- Connects the output of a robot's elbow drive to the forearm tube.
- Datum: elbow axis = z, forearm axis = x, crossing at the origin.
- Drive output: a flat disc, 54 mm in diameter, at z = 24, facing -z. It has eight M6 threads, 11 mm deep, on a 32 mm circle, the first 22.5 degrees from x. The drive's fixed housing surrounds the disc, 72 mm across, with its face at z = 26; the bracket must not touch it.
- Forearm: its end plug bears at x = 36 with a 40 mm collar. It has an 18 mm pilot, 3 mm long, and four M4 threads on a 26 mm circle at 45 degrees.
- Leads do not pass through the joint.
- Load: 113 Nm about z at the drive's peak, in both directions.
- Weight counts, because the shoulder has to lift it.
- One a year, for outdoor use.

The two faces stand at right angles, and the drive's lies 24 mm beside the tube's axis, so the piece is an angle: a plate on the drive and a wall for the tube. I mill it from one block, because a screwed corner would have to pass the full 113 Nm in very little room.

That torque twists the neck where the wall meets the plate. The neck is 48 × 12 mm, and the shear there comes to about 58 MPa. It peaks in the inner corner, between wall and plate, where a reversing load could start a crack if the corner were sharp. So that corner has a 1 mm radius over its full 48 mm; a much larger one would foul the M4 heads, which end 1.3 mm from the plate. The peak is then roughly 90 MPa. With 7075-T6 that leaves a factor of about 3.2 on shear yield; I want at least three under a load that reverses. A 10 mm wall would save 7 g, but its shear of about 80 MPa would peak at roughly 120 MPa in the same radius, a factor of only about 2.4. The M4 screws have low heads, 2.8 mm high, which stay 1.4 mm clear of the M6 heads; ordinary ones, 4 mm high, would leave only 0.2 mm.

The plate is 10 mm thick under the M6 heads. A recess 1.5 mm deep fits over the 54 mm disc and centres the bracket, so the screws only clamp. The wall is 48 mm wide, rounded at its free end, and backs the whole 40 mm collar; an 18 mm bore takes the pilot. The piece is tumbled and anodised.

CAD program (OpenSCAD, mm):

```openscad
// Forearm bracket.

$fn = 192;
eps = 0.01;

OUTPUT_D = 54;
OUTPUT_PCD = 32;
RECESS = 1.5;
FORE_PCD = 26;
FORE_PILOT = 18;
ELBOW_OUT = 24;
FORE_BRACKET = [30, 36, 24];
FORE_BRACKET_T = 10;
FORE_NECK = 12;   // the wall's thickness
FORE_NECK_R = 1;  // the radius at its root, which clears the M4 heads
CLEAR_M4 = 4.5;
CLEAR_M6 = 6.6;

radius = FORE_BRACKET[0];
far = FORE_BRACKET[1];
wide = FORE_BRACKET[2];
top = ELBOW_OUT + RECESS;
low = ELBOW_OUT - FORE_BRACKET_T;
plate_r = 10.5;

module circle_of(count, d, start = 0) {
    for (k = [0 : count - 1])
        rotate(start + 360 * k / count) translate([d / 2, 0, 0]) children();
}

module drill(d, deep) {
    translate([0, 0, -deep]) cylinder(d = d, h = deep + eps);
}

// A bore with a lead-in.
module seat(d, deep, lead = 0.5) {
    drill(d, deep);
    translate([0, 0, -lead])
        cylinder(r1 = d / 2, r2 = d / 2 + lead + eps, h = lead + eps);
}

// Where the tube's plug stands on the end plate: its z runs into the tube.
module fore_root() {
    translate([far, 0, 0]) rotate([90, 0, 90]) children();
}

module plate() {
    translate([0, 0, low]) linear_extrude(top - low)
        offset(r = -plate_r) offset(delta = plate_r) {
            circle(radius);
            translate([0, -wide]) square([far, 2 * wide]);
        }
}

// A round-ended wall from the plate to the tube's axis and beyond.
module end_plate() {
    translate([far - FORE_NECK, 0, 0]) rotate([90, 0, 90])
        linear_extrude(FORE_NECK) {
            circle(wide);
            translate([-wide, 0]) square([2 * wide, low + eps]);
        }
}

// the inner corner, where the shear peaks
module neck_fillet() {
    rotate([90, 0, 0]) linear_extrude(2 * wide, center = true)
        translate([far - FORE_NECK - FORE_NECK_R, low - FORE_NECK_R])
            difference() {
                square(FORE_NECK_R + eps);
                circle(FORE_NECK_R);
            }
}

difference() {
    union() {
        plate();
        end_plate();
        neck_fillet();
    }
    translate([0, 0, top]) {
        seat(OUTPUT_D, RECESS, 0.4);
        circle_of(8, OUTPUT_PCD, 22.5) drill(CLEAR_M6, top - low + eps);
    }
    fore_root() {
        seat(FORE_PILOT, FORE_NECK + eps);
        circle_of(4, FORE_PCD, 45) drill(CLEAR_M4, FORE_NECK + eps);  // for screws with low heads
    }
}
```
